Four lift-out vial racks stand in this dish round a turning arm. It holds them and drains their condensate.

Datum: the turning axis, and heights above the frame's deck, in mm.

- Frame: a dam 75.7 across and 5.5 high centres the dish, and its bay round the turn motor's shaft, 13.4 wide and equally high, runs out at 0° to radius 51; screw bosses 2.5 high at radius 48.5, 60°, 180° and 300°; drain hole 9.5 wide at radius 132.5, 90°.
- Turn motor's pulley: 16 across, at radius 44.3, 0°. The dish is lowered over it.
- Racks, centred on 0°, 90°, 180° and 270°: feet at height 5; sides 2 off the diagonals; inner corner flanges reach in to radius 57.9, top at 19.5; a sprung catch 7 wide, on a tab 12.5 wide and 1.5 thick at the rim, hooks outward under an edge at radius 146.9, height 10.3.
- Turntable's stop tooth: radius 39 to 52.6, underside at 37.6. Stop it at 122.1° against 3 N m.
- Home sensor: seat at radius 41.7, 90°, height 6.
- Hub cover: 112 across, from height 39 up.

Someone may lean on the rim with 100 N. Ethanol wipes. 3,000 yearly.

Hooks, dividers, rim and turn stop all come in one PC-ABS moulding, a tough plastic for a rim that people lean on. Its resistance to ethanol must be tested.

The floor is 2.5 mm thick. A foot ring at radius 120 mm passes the lean into the deck, and four 40 mm gaps in it let stray water out.

Hooks on the diagonals each hold two racks, reaching 2 mm over their flanges with 0.5 mm of play. The mould forms them through windows in the floor, so 5 mm kerbs keep condensate out of these. Dividers 4 mm wide centre the racks within 0.1 to 0.2 mm a side.

The rim has 20 slots, of which four take catches. There its lower edge is raked 20°, so that a pull on a rack draws the catch in.

The stop tooth stands on a hollow post and overlaps the turntable's by 1.8 mm. It takes 3,000 N mm / 46 mm = 65 N. The drain spout reaches 24 mm below the deck's surface.

The part in FreeCAD (millimetres):

```python
"""Dish. z = 0 lies 42 mm below the surface of the frame's deck."""

import FreeCAD as App
import Part
from FreeCAD import Vector
from math import cos, hypot, radians, sin, tan

UP = Vector(0, 0, 1)
DOWN = Vector(0, 0, -1)
SHUT_OFF, INSIDE_R = 3, 1  # draft where a tool's halves shut on each other; radius between moulded walls


def polar(r, *angles):
    return [(r * cos(radians(a)), r * sin(radians(a))) for a in angles]


DECK = 42
DAM_D = 75.7
DISH_D, FLOOR, RIM, WALL, BOSS_D, BOSS_TOP = 300, 47, 55, 2.5, 112, 80
SLOT_R, SLOT_W, SLOT_L, ROWS, HOOK_Z, KERB_TOP, DIVIDER_W = 145.2, 3.4, 13, 20, 62, FLOOR + 5, 4
DRAIN, DISH_SCREWS = (0, 132.5), polar(48.5, 60, 180, 300)
WELD = 59.5
SLOT_OUT = SLOT_R + SLOT_W / 2
TAB_OUT, CATCH_Z, CATCH, CATCH_W, CATCH_RAKE = SLOT_OUT - 0.25, RIM - 3.2, 1.25, 7, 20  # catch and rim are raked, so that a pull draws them together
TURN_X = 44.3
FLAG_Z = 52.5
FLAG_R = 34.7
HOME_ANGLE = 90
TABLE_D = 106
TABLE_Z = 82
STOP_R, STOP_Z, TURN_END, DISH_TOOTH, TABLE_TOOTH = 39, 79, 300.2, 2.1, 1.7  # the stop teeth's widths in degrees
STOP_ANGLE = TURN_END - 180 + (DISH_TOOTH + TABLE_TOOTH) / 2
SENSOR_W = 9
SENSOR_T = 5
SENSOR_REACH = 10.5
HOME_SCREW = polar(FLAG_R - 3.5 + SENSOR_REACH, HOME_ANGLE)[0]
PILOT = 1.8


def outline(*corners):
    """A face in the XZ plane; each corner is (x, z) or (x, z, radius)."""
    points = [Vector(c[0], 0, c[1]) for c in corners]
    bends = []
    for i, point in enumerate(points):
        radius = corners[i][2] if len(corners[i]) > 2 else 0
        back = (points[i - 1] - point).normalize()
        ahead = (points[(i + 1) % len(points)] - point).normalize()
        half = back.getAngle(ahead) / 2
        run = radius / tan(half)
        middle = point + (back + ahead).normalize() * (radius / sin(half) - radius)
        bends.append((point + back * run, middle, point + ahead * run))
    edges = []
    for i, (start, middle, end) in enumerate(bends):
        edges.append(Part.LineSegment(bends[i - 1][2], start).toShape())
        if (end - start).Length > 1e-6:
            edges.append(Part.Arc(start, middle, end).toShape())
    return Part.Face(Part.Wire(edges))


def slab(section, wide):
    """Extrudes a face in the XZ plane to both sides, wide in all."""
    return section.translated(Vector(0, -wide / 2, 0)).extrude(Vector(0, wide, 0))


def half_ring(section):
    """Revolves a face in the XZ plane through the half turn about +x."""
    return section.rotated(Vector(), UP, -90).revolve(Vector(), UP, 180)


def around(shape, count, first=0):
    return [shape.rotated(Vector(), UP, first + i * 360 / count) for i in range(count)]


def lean_in(start, end, draft):
    return abs(end - start) * tan(radians(draft))


def wedge(x0, x1, wide, start, end, draft):
    """A bar along x from z = start to end; its long sides lean in by draft."""
    lean, half = lean_in(start, end, draft), wide / 2
    points = [Vector(x0, -half, start), Vector(x0, half, start), Vector(x0, half - lean, end), Vector(x0, lean - half, end)]
    return Part.Face(Part.makePolygon(points + points[:1])).extrude(Vector(x1 - x0, 0, 0))


def rounded_block(x0, x1, wide, radius, start, end, draft):
    """A block with rounded upright corners; all its sides lean in by draft."""
    lean, y = lean_in(start, end, draft), wide / 2 - radius
    along = wedge(x0 + radius, x1 - radius, wide, start, end, draft)
    across = slab(outline((x0, start), (x1, start), (x1 - lean, end), (x0 + lean, end)), 2 * y)
    corners = []
    for cx, cy, angle in [(x1 - radius, y, 0), (x0 + radius, y, 90), (x0 + radius, -y, 180), (x1 - radius, -y, 270)]:
        centre = Vector(cx, cy, start)
        corners.append(Part.makeCone(radius, radius - lean, end - start, centre, UP, 90).rotated(centre, UP, angle))
    return along.multiFuse([across] + corners).removeSplitter()


def arc_strip(inner, outer, wide, start, end, draft):
    lean = lean_in(start, end, draft)
    ring = half_ring(outline((inner, start), (outer, start), (outer - lean, end), (inner + lean, end)))
    return ring.common(wedge(0, outer + 1, wide, start, end, draft))


def tooth(inner, outer, degrees_wide, angle, start, end):
    spots = polar(inner, angle + degrees_wide / 2, angle - degrees_wide / 2) + polar(outer, angle - degrees_wide / 2, angle + degrees_wide / 2)
    points = [Vector(x, y, start) for x, y in spots]
    return Part.Face(Part.makePolygon(points + points[:1])).extrude(Vector(0, 0, end - start))


def shaft_bay(wide, start, end):
    """Runs out from the axis round the turn motor's shaft."""
    half = wide / 2
    a, b = Vector(0, -half, start), Vector(TURN_X, -half, start)
    c, d = Vector(TURN_X, half, start), Vector(0, half, start)
    edges = [Part.LineSegment(a, b), Part.Arc(b, Vector(TURN_X + half, 0, start), c), Part.LineSegment(c, d), Part.LineSegment(d, a)]
    return Part.Face(Part.Wire([e.toShape() for e in edges])).extrude(Vector(0, 0, end - start))


def stop_root(edge):
    """Whether an edge is where the turn stop meets the floor or the boss."""
    spot = App.Rotation(UP, -STOP_ANGLE).multVec(edge.CenterOfMass)
    if not (STOP_R - 0.5 < spot.x < BOSS_D / 2 - 1.7 and abs(spot.y) < 6.3):
        return False
    return FLOOR - 0.01 < spot.z < FLOOR + 1.5 or (spot.x > 50 and FLOOR < spot.z < STOP_Z - 1)


def rake(run):
    return run * tan(radians(CATCH_RAKE))


r, boss, low, bore = DISH_D / 2, BOSS_D / 2, FLOOR - WALL, DAM_D / 2 + 0.15
section = outline((bore, low), (r - 7.4, low),
                  (r - 6.9, RIM - 2.3, INSIDE_R), (r - 1.7, RIM - 2.3, INSIDE_R),  # under the rim
                  (r - 1.55, FLOOR - 1), (r, FLOOR - 1), (r - 0.2, RIM, 0.8), (r - 9, RIM, 0.8),
                  (r - 9.7, FLOOR, 1.2), (boss + 0.6, FLOOR, 1.2), (boss, BOSS_TOP), (boss - 1.8, BOSS_TOP),
                  (boss - 2.3, FLOOR, 1.2), (bore, FLOOR))
dish = section.revolve(Vector(), UP, 360)

# room for the catch's tip
tip_room = Part.makeBox(TAB_OUT + CATCH + 0.2 - SLOT_R, CATCH_W + 2, RIM - 2.3 - (CATCH_Z - 1), Vector(SLOT_R, -CATCH_W / 2 - 1, CATCH_Z - 1))
dish = dish.cut(around(tip_room, 4))
# leads a rack's catch into the slot, and hooks it
lead = slab(outline((SLOT_OUT, RIM - 2.3 - rake(1)), (SLOT_OUT, RIM), (r - 1, RIM + 2.2), (r - 0.4, RIM + 2.2), (r - 0.4, RIM - 2.3), (SLOT_OUT + 1, RIM - 2.3)),
            SLOT_L + 1.4)
dish = dish.fuse(around(lead, 4)).removeSplitter()
slot = Part.makeBox(SLOT_W, SLOT_L, 2.3 + INSIDE_R, Vector(SLOT_R - SLOT_W / 2, -SLOT_L / 2, RIM - 2.3 - INSIDE_R))
dish = dish.cut(around(slot, ROWS)).removeSplitter()

divider = rounded_block(73, 130, DIVIDER_W, 0.8, FLOOR, FLOOR + 10, 1)
divider = divider.cut(slab(outline((125, FLOOR + 10), (131, FLOOR + 10), (131, FLOOR + 4)), 2 * DIVIDER_W))
divider = divider.fuse([arc_strip(boss - 1, boss + 1, 28, FLOOR, WELD, 1),
                        arc_strip(boss - 1, 61.8, 17, FLOOR, KERB_TOP, 1)]).removeSplitter()  # kerb round the window
dish = dish.fuse(around(divider, 4, 45)).removeSplitter()

# the core under a hook; above the kerb it shuts on the cavity
dish = dish.cut(around(arc_strip(boss - 1, 60.5, 14.8, KERB_TOP, low, -0.5), 4, 45))
dish = dish.cut(around(arc_strip(boss - 1, 60.5, 14.8, KERB_TOP, HOOK_Z, SHUT_OFF), 4, 45))

bead = outline((boss - 1, HOOK_Z), (59.9, HOOK_Z), (59.9, HOOK_Z + 1.4, 1.5), (58, HOOK_Z + 3.2, 1.5), (boss - 1, HOOK_Z + 3.2))
hook = half_ring(bead).common(wedge(0, r, 13.6, HOOK_Z, BOSS_TOP, 1))
dish = dish.fuse(around(hook, 4, 45)).removeSplitter()

# roots of the dividers
roots = [e for e in dish.Edges
         if abs(e.CenterOfMass.z - FLOOR) < 0.01 and 70 < hypot(e.CenterOfMass.x, e.CenterOfMass.y) < 131]
dish = dish.makeFillet(INSIDE_R, roots)

dish = dish.fuse(Part.makeCone(4.2, 4.2 - lean_in(low, 18, 0.6), low - 18, Vector(*DRAIN, low), DOWN)).removeSplitter()
dish = dish.cut(Part.makeCone(2.3, 2.3 - lean_in(FLOOR, 18, 0.5), FLOOR - 18, Vector(*DRAIN, FLOOR), DOWN))

# foot ring, open to let water off the deck away from the frame's electronics box; turn stop, sensor seat and screw holes
foot = Part.makeCylinder(241.5 / 2, low - DECK, Vector(0, 0, low), DOWN)
foot = foot.cut(Part.makeCylinder(238.5 / 2, low - DECK, Vector(0, 0, low), DOWN))
opening = Part.makeBox(r - 100, 40, low - DECK + 2, Vector(100, -20, DECK - 1))
foot = foot.cut([opening.rotated(Vector(), UP, a) for a in (90, 135, 180, 225)])
dish = dish.fuse(foot).removeSplitter()

stop = rounded_block(STOP_R - 0.3, r, 12.4, 1, FLOOR - 1, STOP_Z, 0.5)
stop = stop.common(Part.makeCylinder(boss - 1.3, BOSS_TOP))
dish = dish.fuse(stop.rotated(Vector(), UP, STOP_ANGLE)).removeSplitter()
dish = dish.makeFillet(INSIDE_R, [e for e in dish.Edges if stop_root(e)])
dish = dish.fuse(tooth(STOP_R + 0.5, TABLE_D / 2 + 0.3, DISH_TOOTH, STOP_ANGLE, STOP_Z, TABLE_Z - 0.6)).removeSplitter()

# the hollow under the turn stop
stop_room = rounded_block(STOP_R + 1.8, boss - 2.4, 8.4, 1, low, STOP_Z - 2, 0.5)
stop_room = stop_room.makeFillet(0.6, [e for e in stop_room.Edges if abs(e.CenterOfMass.z - (STOP_Z - 2)) < 0.01])
dish = dish.cut(stop_room.rotated(Vector(), UP, STOP_ANGLE))

# a pad with two cheeks that keep a sensor from turning on its screw
seat = App.Placement(Vector(*HOME_SCREW, FLAG_Z - SENSOR_W / 2), App.Rotation(UP, HOME_ANGLE + 180)).toMatrix()
cradle = Part.makeBox(5.7, 7.6, 3.5, Vector(-2.3, -3.8, -1))
cradle = cradle.cut(Part.makeBox(5.7, SENSOR_T, 2.5, Vector(-2.3, -SENSOR_T / 2, 0)))
pilot = Part.makeCylinder(PILOT / 2, 5.5, Vector(), DOWN)
screw_boss = Part.makeCylinder(5.5 / 2, low - DECK - 0.5, Vector(*HOME_SCREW, DECK + 0.5))
dish = dish.fuse([screw_boss, cradle.transformed(seat)]).removeSplitter()
dish = dish.cut(pilot.transformed(seat))

screw_holes = [Part.makeCylinder(3.4 / 2, FLAG_Z - DECK, Vector(x, y, DECK)) for x, y in DISH_SCREWS]
dish = dish.cut(screw_holes + [shaft_bay(17, DECK, FLAG_Z)]).removeSplitter()

result = dish
Part.show(result)
```
